- Seals a connector box on a motor's rear bracket to IP67, and keeps four power leads off the metal edges where they pass from one into the other.
- Datum: the bracket's pad, z = 0, at the middle of the lead window; x along the motor, y across.
- Window: 30 mm square with 6 mm corners, through both parts. The pad's wall is 6 mm thick in the middle and up to 7.6 at the sides, y = ±15. Below it, the winding's resin comes up to z = -8 at y = 0, and lies lower toward the sides. The box's floor lies from z = 0.8 to 3.8.
- Pocket in the box's underside: 39 along x, 51 along y, corners of 8, depth 0.8. The metal round it touches the pad.
- Screws: four M4 at x = ±9, y = ±19.5.
- Leads: 5 mm thick, two at y = -7.5 and two at y = 7.5. They come in under the pad from both sides, and bend up into the window round its edges at y = ±15.
- Temperature: up to 125 °C.
- Quantity: 4,000 a year.

Seal and edge guard sit at the same window, so one moulded piece does both, and the leads can't be fitted without their guard. FKM stands 125 °C for long, where nitrile would harden.

The flat part is 38 x 50 mm and 1 mm thick. The pocket's depth sets its squeeze at 0.2 mm, or 20 %, however hard the screws are turned. Outside the screw holes, 3.25 mm of rubber remains as the sealing land.

The collar is 29.6 mm square outside, 0.2 mm clear of the window a side, with a 1.5 mm wall. It rises 3.5 mm above the flat, just past the box's floor. Its two walls at y = ±15, with their corners, reach 8 mm down, past the pad's 7.6 mm. The leads bend up round just those edges: a collar of 6.5 mm would leave about 1 mm of metal bare there, and leads pulled tight would chafe on it. The other two walls stop at 6.5 mm over their middle 16 mm, to clear the winding's resin. Both faces of the collar taper by 2° for the mould.

CAD program (CadQuery, mm):

```python
"""Box gasket. Its collar is the grommet of the leads, through the pad and the floor of the box."""

import cadquery as cq

CORE_DRAFT = 2  # faces that shrink onto a core
CLEAR = {2.5: 2.7, 3: 3.4, 4: 4.5, 6: 6.6, 8: 9}
GASKET_T = 1
WINDOW = 30
WINDOW_R = 6
BOX_SCREWS = (18, 39)  # along and across the motor
BOX_GASKET = (38, 50, 7.5)
GROMMET_WALL, GROMMET_PLAY, GROMMET_UP, GROMMET_DOWN = 1.5, 0.2, 3.5, 8  # its collar lines the window, past the edges that the leads bend round
NOTCH_W, NOTCH_FROM = 16, 6.5  # in the other two walls, over the winding's resin


def rounded(width, height, radius):
    return cq.Sketch().rect(width, height).vertices().fillet(radius)


def window_prism(inset, length, taper):
    side = WINDOW - 2 * inset
    return cq.Workplane("XY").placeSketch(rounded(side, side, WINDOW_R - inset)).extrude(length, taper=taper)


gasket = (
    cq.Workplane("XY")
    .placeSketch(rounded(*BOX_GASKET))
    .extrude(GASKET_T)
    .faces(">Z")
    .workplane(origin=(0, 0, GASKET_T))
    .rarray(*BOX_SCREWS, 2, 2)
    .hole(CLEAR[4])
)
for length in (GASKET_T + GROMMET_UP, -GROMMET_DOWN):
    gasket = gasket.union(window_prism(GROMMET_PLAY, length, CORE_DRAFT))
for length in (GASKET_T + GROMMET_UP, -GROMMET_DOWN):
    gasket = gasket.cut(window_prism(GROMMET_PLAY + GROMMET_WALL, length, -CORE_DRAFT))

notch = (
    cq.Workplane("XY", origin=(0, 0, -NOTCH_FROM - GROMMET_DOWN))
    .box(WINDOW, NOTCH_W, GROMMET_DOWN, centered=(True, True, False))
)

result = gasket.cut(notch)
```
